When a cell's powered front door is fully up, a sensor above it must confirm this. The bracket holds that sensor in front of a hollow roof beam.
Datum: middle of the lower edge of the beam's end face; distances forward and up, in mm.
- Beam end: 101.6 wide, 101.6 high, open.
- Sensor: M18 body with a flat nut, axis vertical, 60 forward, looking down.
- Raised door's top: 29 below the datum.
- A rubber safety bumper, 96 wide, 70 deep and 8 thick, is glued underneath, from 40 to 110 forward. It must clear the raised door by at least 5.
- A hand caught between the rising door and the bumper pushes up on it with up to 120 N, at worst at its front edge.
- The sensor's cable goes into the beam through a bush for an 11 mm hole.
- Two gusset plates will be added in the inner corner.
- 240 a year.

An angle does the whole job: one leg against the beam's end, the other out over the door. It is laser-cut from 4.76 mm S235, folded once and welded to the beam.

The horizontal leg reaches 110 mm forward, to the bumper's front edge, and is 96 mm wide like the bumper. Its underside lies 15 mm below the beam, so the bumper clears the door by 6 mm. The upright leg is 116 mm high and covers the beam's open end nearly to the top; being narrower than the beam, it leaves almost 3 mm a side for the weld.

At the front edge the push gives 120 N x 100 mm at the bend. On 96 x 4.76² / 6 = 362 mm³ that is about 33 MPa before the gussets help. The sensor has a 17 mm hole tapped M18 x 1, 60 mm forward, and the cable an 11 mm hole that opens into the beam. In a plain 18 mm hole the sensor's one nut would have nothing to pull against, and the sensor would hang loose. The 4.76 mm plate gives the thread almost five turns; the sensor is screwed to its height in it, and the nut locks it there.

CAD program (FreeCAD, mm):

```python
"""Sensor bracket. Its origin lies 15 mm below the brief's datum, level with the underside; forward is -Y, up is +Z."""

import math
import FreeCAD as App
import Part
from FreeCAD import Vector

THICK = 6.35
TOP_CROSS = (101.6, 101.6, 4.8)
TOP_BEAM = (*TOP_CROSS[:2], THICK)
TOP_Z = 2073
TOP_ENDS = (160, 2100)
BRACKET, BRACKET_T, BRACKET_Z, SENSOR_Y = (96, 110, 116), 4.76, 2058, 100
SENSOR = (18, 48)  # M18 x 1
SMALL_WAY = 11

EX = Vector(1, 0, 0)
EY = Vector(0, 1, 0)
EZ = Vector(0, 0, 1)
TOP = TOP_Z + TOP_BEAM[1]
BRACKET_AT = Vector(0, TOP_ENDS[0], BRACKET_Z)
SENSOR_NUT_AT = Vector(0, SENSOR_Y, BRACKET_Z + BRACKET_T)
BRACKET_WAY = Vector(0, TOP_ENDS[0] - BRACKET_T, TOP - 40)


def hole(at, d, way, depth=10):
    return Part.makeCylinder(d / 2, depth, at - BRACKET_AT, way)


width, reach, height = BRACKET


def point(y, z):
    return Vector(-width / 2, y, z)


def bend(radius, angle):
    """Gives a point on the bend, with the angle measured from straight down."""
    a = math.radians(angle)
    return point(-2 * BRACKET_T + radius * math.sin(a), 2 * BRACKET_T - radius * math.cos(a))


# side profile of the folded sheet; the inner radius is BRACKET_T
outer = [bend(2 * BRACKET_T, angle) for angle in (0, 45, 90)]
inner = [bend(BRACKET_T, angle) for angle in (90, 45, 0)]
front_bottom, front_top = point(-reach, 0), point(-reach, BRACKET_T)
back_top, inner_top = point(0, height), point(-BRACKET_T, height)
profile = Part.Wire([
    Part.LineSegment(front_bottom, outer[0]).toShape(),
    Part.Arc(*outer).toShape(),
    Part.LineSegment(outer[2], back_top).toShape(),
    Part.LineSegment(back_top, inner_top).toShape(),
    Part.LineSegment(inner_top, inner[0]).toShape(),
    Part.Arc(*inner).toShape(),
    Part.LineSegment(inner[2], front_top).toShape(),
    Part.LineSegment(front_top, front_bottom).toShape(),
])
bracket = Part.Face(profile).extrude(EX * width)
bracket = bracket.cut(hole(SENSOR_NUT_AT, SENSOR[0] - 1, -EZ))  # core hole, tapped M18 x 1
bracket = bracket.cut(hole(BRACKET_WAY, SMALL_WAY, EY))

result = bracket
Part.show(result)
```
